A 70 kg milling spindle with its holder hangs on a robot's bracket through this part, and the cutter, 390 mm below the flange's centre, may push with 1,000 N any way. Heights count from that centre, along the spindle. The bracket is a flat plate from +112 to −132 mm and 216 mm wide, with M8 threads at +98 and −118, 96 mm either side of the middle. The holder reaches from +76 to −103 and has a flat with six M8 threads at +47, −13 and −73, 20 mm either side; the spindle's 208 mm flange sits right under it. Both have holes for 8 mm dowels on the middle line at +17 and −88, 8 mm in the bracket and 8.1 mm in the holder. Spray and slurry run over everything, the holder must come off without disturbing the bracket, and 200 are made a year.

Two screw patterns face opposite ways. The six inner screws go in from the back and hold the holder; the four corner screws go in from the front. They lie above and below the holder's ends, so once the spindle is out, a key reaches them straight and the holder comes off with this plate.

- The plate is 15 mm thick. The inner heads sink into counterbores 9 mm deep, so the back lies flat on the bracket, and 6 mm is left under each head.
- A push of 1,000 N at the cutter gives 377 N m about the middle row. Over the 120 mm between the outer rows that is 3.1 kN on two screws, which M8 holds easily.
- Dowels pass through two 8.1 mm holes and line up bracket and holder directly.
- The outline is 244 × 216 mm with 12 mm corners, flush with the bracket, so no step traps slurry.

Milled 6061 keeps the weight at the flange low, and anodising protects it from the water.

CAD program (OpenSCAD, mm):

```openscad
// Spindle plate, lying on its back: heights run along X from the flange's centre, and the back is z = 0.

$fn = 96;
eps = 0.01;

clear_m8 = 9;  // ISO 273 medium

top = 112;
bottom = -132;
width = 216;
corner = 12;
plate = 15;
screws = [216, 192];
housing_screws = [for (x = [-73, -13, 47], y = [-20, 20]) [x, y]];
housing_sink = [15, 9];  // a counterbore (diameter, depth)
dowels = [[-88, 0], [17, 0]];
dowel_d = 8.1;

middle = (top + bottom) / 2;
bracket_screws = grid_of(screws[0], screws[1], middle);

function grid_of(length, width, x = 0, y = 0) =
    [for (i = [-1, 1], j = [-1, 1]) [x + i * length / 2, y + j * width / 2]];

// Through holes, with an optional counterbore (diameter, depth) in the back.
module holes(points, d, sink = undef) {
    for (p = points)
        translate([p[0], p[1], -eps]) {
            cylinder(d = d, h = plate + 2 * eps);
            if (!is_undef(sink))
                cylinder(d = sink[0], h = sink[1] + eps);
        }
}

module bracket_outline() {
    translate([middle, 0])
        offset(r = corner)
            square([top - bottom - 2 * corner, width - 2 * corner], center = true);
}

difference() {
    linear_extrude(height = plate) bracket_outline();

    // housing holes
    holes(housing_screws, clear_m8, housing_sink);
    // screw holes
    holes(bracket_screws, clear_m8);
    // dowel holes
    holes(dowels, dowel_d);
}
```
